One end of a shredder's rotor shaft stops just outside its bearing housing. The opening must be closed so that dust, rain and fingers stay out.

Datum: the outer face of the housing's flange, outward positive.
- The flange is 140 mm across and 10 mm thick. It has four 11 mm clearance holes on a 118 mm circle, in front of M10 threads in a 12 mm wall.
- A boss of 92 mm diameter stands 4 mm proud of the flange.
- The 40 mm shaft turns at 2,246 r/min. It ends at 6 mm and can drift 4 mm further out.
- The bearing's outer ring floats and must not be pressed.
- Farm knocks are to be expected.
- The machine is built 50 times a year.

With its drift, the shaft can reach 10 mm beyond the flange, so the cap needs depth more than strength. I turn it from a disc of S355, 140 mm across to match the flange and 18 mm thick.

A recess 92.2 mm wide and 12 deep fits over the boss, which centres the cap, and leaves 2 mm beyond the shaft at its furthest. The recess also keeps the cap off the floating bearing ring. The remaining 6 mm of solid end takes knocks without touching the shaft.

Four 11 mm holes let the same M10 screws hold cap and housing: with 28 mm of cap and flange, a 40 mm screw still fills the 12 mm wall. At this volume a turned disc needs no tool, where a pressed cover would.

CAD program (build123d, mm):

```python
"""Rotor cap."""

import math
from build123d import *

def polar(r, angle, about=(0, 0)):
    return (about[0] + r * math.cos(math.radians(angle)), about[1] + r * math.sin(math.radians(angle)))


def heading(p, q):
    return math.degrees(math.atan2(q[1] - p[1], q[0] - p[0]))


def circle_of(count, pcd, start=0, about=(0, 0)):
    return [polar(pcd / 2, start + 360 * k / count, about) for k in range(count)]


CLEARANCE = {6: 6.6, 8: 9, 10: 11, 12: 13.5}
HOUSING_SEAT = 92
ROTOR_FLANGE = 140
CAP_T = 18
ROTOR_HOLES = circle_of(4, 118, 45)


def half_section(corners):
    """Radius and z round a turned piece, from corners (diameter, z); a third number chamfers that corner."""
    plain, out = [(c[0] / 2, c[1]) for c in corners], []
    for k, (c, p) in enumerate(zip(corners, plain)):
        out += [polar(c[2], heading(p, plain[j % len(plain)]), p) for j in (k - 1, k + 1)] if len(c) > 2 else [p]
    return out


def turned(corners):
    with BuildSketch(Plane.XZ) as section:
        with BuildLine():
            Polyline(*half_section(corners), close=True)
        make_face()
    return section.sketch


ROTOR_CAP = [(HOUSING_SEAT + 0.2, 0, 0.5), (ROTOR_FLANGE, 0, 0.5), (ROTOR_FLANGE, CAP_T, 1), (0, CAP_T), (0, 12), (HOUSING_SEAT + 0.2, 12)]
corners = ROTOR_CAP
holes = [(CLEARANCE[10], ROTOR_HOLES)]

with BuildPart() as piece:
    revolve(turned(corners), Axis.Z)
    for d, places in holes:
        with Locations(*places):
            Hole(d / 2)

result = piece.part
```
